Join an RF input rod to a capacitor inside a matching box: 7.7 A and 387 V rms at 13.56 MHz.

Coordinates are from the box's front left lower corner. The rod ends at (274, 172, 30), facing the rear, tapped M4. At the other end a coil's lug lies on the capacitor; its free face is at x = 73, facing left, with an M6 screw at y = 420, z = 70. Two ceramic posts, tops at z = 41 and tapped M5, stand at (274, 355) and (100, 355). They must not be strained.

Keep 15 mm from parts at 4.3 kV: a bracket foot ending at x = 245 (y = 180 to 260, z = 41 to 44), a 25 mm coupling on y = 220, z = 70 ending at x = 256, and a coil of 35 mm outside radius on y = 320, z = 100. Keep 10 mm from earthed walls at x = 302 and y = 160. Quantity: 300 a year.

RF runs in the skin, so width counts and thickness does not. A strip 20 x 1 mm of copper, silvered, has about 0.012 ohm over its half metre: less than 1 W at 7.7 A. At 1 mm it also flexes, so small errors and heat growth do not strain the posts.

The strip lies flat at z = 41 on both posts. It runs to the rear at x = 274, then left at y = 355, passing the coil 28 mm away. Beyond the capacitor's end it turns back, so that an upright tab meets the lug. A second tab folds down onto the rod's end.

On the first run it stays 17 mm from the live coupling, 19 mm from the bracket foot and 18 mm from the wall. Laser and brake make it from one blank. The flat run's turns have 4 mm radii, because sharp corners start arcs. The four free corners of the two tabs have the same radius: left square, they would be the only sharp ones in the strip's outline. Holes are 4.5, 5.5 and 6.6 mm for the three screw sizes.

CAD program (OpenSCAD, mm):

```openscad
// Input strap. From the input rod, round the coil, to the load capacitor.
// The origin is at (274, 172, 41) in the box: the strip's underside, above the rod's end. The axes run as the box's.

$fn = 96;

BASE_T = 6;
WALL = 2.5;
BEND = 2 * WALL;
CLEAR_4 = 4.5;
CLEAR_5 = 5.5;
CLEAR_6 = 6.6;
RF_IN = [274, 30];
AXIS_Z = 70;
LOAD_Y = 420;
CAP_X = 215;
CAP_L = 140;
TUBE_WALL = 1;
POST_H = 35;
LIVE_Z = BASE_T + POST_H;
STRAP_T = 1;
STRAP_W = 20;
STRAP_Y = 355;
STRAP_R = 4;
ROD_TO = 172;
SOUTH = 270;
eps = 0.01;

STRAP_POSTS = [[RF_IN[0], STRAP_Y], [CAP_X - CAP_L + 25, STRAP_Y]];

half = STRAP_W / 2;
run = STRAP_Y - ROD_TO;
end = LOAD_Y - ROD_TO;
tab = CAP_X - CAP_L - 2 * TUBE_WALL - RF_IN[0];
root = tab - 2 * STRAP_T;
lane = tab - STRAP_W;

module rod(d, z0, z1, at = [[0, 0]]) {
    for (p = at)
        translate([p[0], p[1], z0])
            cylinder(d = d, h = z1 - z0);
}

// A square bend of inside radius t that leaves the sheet along x and rises along z.
module flange(length, depth, t) {
    rotate([90, 0, 0])
        linear_extrude(length, center = true) {
            intersection() {
                translate([0, 2 * t])
                    difference() {
                        circle(2 * t);
                        circle(t);
                    }
                square(2 * t);
            }
            translate([t, 2 * t])
                square([t, depth - 2 * t]);
            // lap into the sheet
            translate([-eps, 0])
                square([2 * eps, t]);
        }
}

// A flange whose two free corners are rounded.
module end_tab(length, depth, t) {
    difference() {
        flange(length, depth, t);
        for (side = [-1, 1])
            translate([0, side * (length / 2 - STRAP_R), depth - STRAP_R])
                rotate([90, 0, 90])
                    linear_extrude(3 * t)
                        rotate(side > 0 ? 0 : 90)
                            difference() {
                                square(STRAP_R + 1);
                                circle(STRAP_R);
                            }
    }
}

// The flat run: its bends are rounded, its two ends are cut square.
module sheet() {
    over = 2 * STRAP_R;
    foot = 2 * STRAP_T;
    difference() {
        offset(r = -STRAP_R) offset(delta = STRAP_R)
            offset(r = STRAP_R) offset(delta = -STRAP_R)
                polygon([
                    [half, foot - over],
                    [half, run + half],
                    [lane + half, run + half],
                    [lane + half, end - half],
                    [root + over, end - half],
                    [root + over, end + half],
                    [lane - half, end + half],
                    [lane - half, run - half],
                    [-half, run - half],
                    [-half, foot - over]
                ]);
        translate([root, end - half - 1])
            square([over + 1, STRAP_W + 2]);
        translate([-half - 1, foot - over - 1])
            square([STRAP_W + 2, over + 1]);
    }
}

difference() {
    union() {
        linear_extrude(STRAP_T)
            sheet();
        translate([root, end, 0])
            end_tab(STRAP_W, AXIS_Z - LIVE_Z + half, STRAP_T);
        translate([0, 2 * STRAP_T, STRAP_T])
            rotate([180, 0, SOUTH])
                end_tab(STRAP_W, LIVE_Z - RF_IN[1] + half, STRAP_T);
    }
    rod(CLEAR_5, -eps, STRAP_T + eps,
        [for (p = STRAP_POSTS) [p[0] - RF_IN[0], p[1] - ROD_TO]]);
    translate([tab, end, AXIS_Z - LIVE_Z])
        rotate([0, 90, 0])
            cylinder(d = CLEAR_6, h = 2 * BEND, center = true);
    translate([0, 0, RF_IN[1] - LIVE_Z])
        rotate([90, 0, 0])
            cylinder(d = CLEAR_4, h = 2 * BEND, center = true);
}
```
